The drive wheel of a robotic mower needs an outer cover that hides its hub nut, pushes on by hand and stays on over bumps, in sun, mud and water, 200,000 a year. Measured from the wheel's axis and its outer face (depths inward, mm), the tyre's bore is 176.4 across, the rim behind it narrows to 175.8 at the web, the shaft's end is 9 deep, and the wheel's web is 3 thick with its front at 21 deep. The web has five windows at 72° steps, each 12 wide and reaching from 67 to 71.2 along a radial line; seen from outside, it runs from 0.5 anticlockwise of that line to 11.5 clockwise of it. The web also has five raised petals between radii 22.4 and 75.3, rising to 7.2 deep, that should stay visible.

With windows already in the web, snap hooks need no screws and no tools. Five of them, moulded on in ASA, reach through and catch behind the web with 0.1 mm of play.

Each hook is 2 mm thick at its root and about 17 mm long. Its barb has to give 0.7 mm to pass the window, a strain of 1.5 x 2 x 0.7 / 17² = 0.7%, which ASA takes without whitening.

The cover is a 2 mm shell, 175 mm across where it rests on the web, so it enters the tyre with 0.7 mm to spare all round, and sits in the rim with 0.4 mm. Its face is dished 5 mm in a five-lobed star, with openings over the petals. The middle stays higher and clears the shaft's end by 3.5 mm.

Five small openings above the hooks let pins in the mould form the barbs, so the tool needs no slides.

CAD program (build123d, mm):

```python
"""Wheel cover. The origin is on the wheel's axis at its outer face; z points out of the wheel, so depths are negative."""

import math
from build123d import *

def oblong(x0, x1, y0, y1, r=None):
    return [(x, y) if r is None else (x, y, r) for x, y in ((x0, y0), (x1, y0), (x1, y1), (x0, y1))]


WALL = 3.0  # thickness of the wheel's web
DRAFT = 1.0
FAR = 400  # runs clear of the piece
COVER_R = 87.5
SPOKES = 5
STAR = [(-82, -15, 6), (-82, 15, 6), (-42, 49, 12)]  # one lobe of the dish
PETAL = [(-53, 2, 3), (-27, 2, 9), (-19, -18, 9), (-38, -65, 2), (-52, -38, 20), (-68, -17, 2)]
WEB_Z, HOOK_R = -21, 71


def tan(degrees):
    return math.tan(math.radians(degrees))


def polar(r, degrees, about=(0, 0)):
    return about[0] + r * math.cos(math.radians(degrees)), about[1] + r * math.sin(math.radians(degrees))


def rounded(corners, inset=0.0):
    """A closed outline through corners (u, v, radius), moved inward by inset."""
    points = [Vector(c[0], c[1]) for c in corners]
    turn = math.copysign(1, sum(a.cross(b).Z for a, b in zip(points, points[1:] + points[:1])))
    bends = []
    for k, (c, p) in enumerate(zip(corners, points)):
        a, b = (p - points[k - 1]).normalized(), (points[(k + 1) % len(points)] - p).normalized()
        bend = math.copysign(1, a.cross(b).Z)
        left = Vector(-a.Y - b.Y, a.X + b.X) / (1 + a.dot(b))
        p = p + left * inset * turn
        r = max(c[2] - inset * turn * bend, 0.3) if len(c) > 2 else 0
        back = r * abs(a.cross(b).Z) / (1 + a.dot(b))
        bends.append((p - a * back, p + (left - left.normalized()) * r * bend, p + b * back))
    edges = []
    for (start, middle, end), following in zip(bends, bends[1:] + bends[:1]):
        edges += [Edge.make_three_point_arc(start, middle, end)] * 1 if (start - end).length > 1e-6 else []
        edges.append(Edge.make_line(end, following[0]))
    return Wire(edges)


def block(corners, z0, z1, draft=0.0, inset=0.0):
    """A body on an outline that is true at z0, and narrows toward z1 by the draft."""
    if not draft:
        return Solid.extrude(Face(rounded(corners, inset).moved(Pos(0, 0, z0))), (0, 0, z1 - z0))
    return Solid.make_loft([rounded(corners, inset + abs(z - z0) * tan(draft)).moved(Pos(0, 0, z)) for z in (z0, z1)], ruled=True)


def sideways(profile, inset=0.0, y=(-FAR, FAR)):
    """A side profile (x, z, radius), drawn along y."""
    return block(profile, -y[1], -y[0], inset=inset).moved(Rot(90, 0, 0))


def peg(at, z0, z1, d, draft=0.0):
    """A round body on z, d across at z0, that narrows toward z1 by the draft."""
    plane, length = Plane((*at, z0), x_dir=(0.6, 0.8, 0), z_dir=(0, 0, math.copysign(1, z1 - z0))), abs(z1 - z0)
    return Solid.make_cone(d / 2, d / 2 - length * tan(draft), length, plane) if draft else Solid.make_cylinder(d / 2, length, plane)


def around(shape, count, start=0.0):
    return [shape.moved(Rot(0, 0, start + 360 * k / count)) for k in range(count)]


def cut(*shapes):
    add(list(shapes), mode=Mode.SUBTRACT, clean=False)


def star(points):
    """One lobe, repeated round the wheel."""
    return [(*polar(math.hypot(x, y), math.degrees(math.atan2(y, x)) - 360 * k / SPOKES), r) for k in range(SPOKES) for x, y, r in points]


def cover_body(inset=0.0):
    dish = block(star(STAR), 2, -5 - inset, 10, -inset - 0.3)
    return peg((0, 0), WEB_Z - inset, -inset, 2 * (COVER_R - inset), DRAFT) - (dish - peg((0, 0), -9, -3.5 - inset, 40 - 2 * inset, 10))


def hook_sides():
    """The drafted flanks of a snap hook."""
    return block(oblong(-HOOK_R - 8, -HOOK_R + 8, 0.8, 10.2), 0, WEB_Z - 10, 0.6)


catch = WEB_Z - WALL - 0.1
hook = sideways([(-HOOK_R + 2.2, -6), (-HOOK_R + 0.2, -6), (-HOOK_R, catch), (-HOOK_R - 0.9, catch), (-HOOK_R - 0.9, catch - 0.6), (-HOOK_R + 0.6, catch - 4), (-HOOK_R + 1.7, catch - 4)])
with BuildPart() as cover:
    add(cover_body())
    cut(cover_body(2))
    cut(*around(block(PETAL, -4, -8) & block(star(STAR), -4, -8, inset=1.2), SPOKES), *around(block([(-HOOK_R + 0.2, -9, 1), (-HOOK_R + 0.2, 13, 1), (-80, 11, 2), (-80, -11, 2)], -4, -8), SPOKES))
    add(around(hook & hook_sides(), SPOKES))

result = cover.part
```
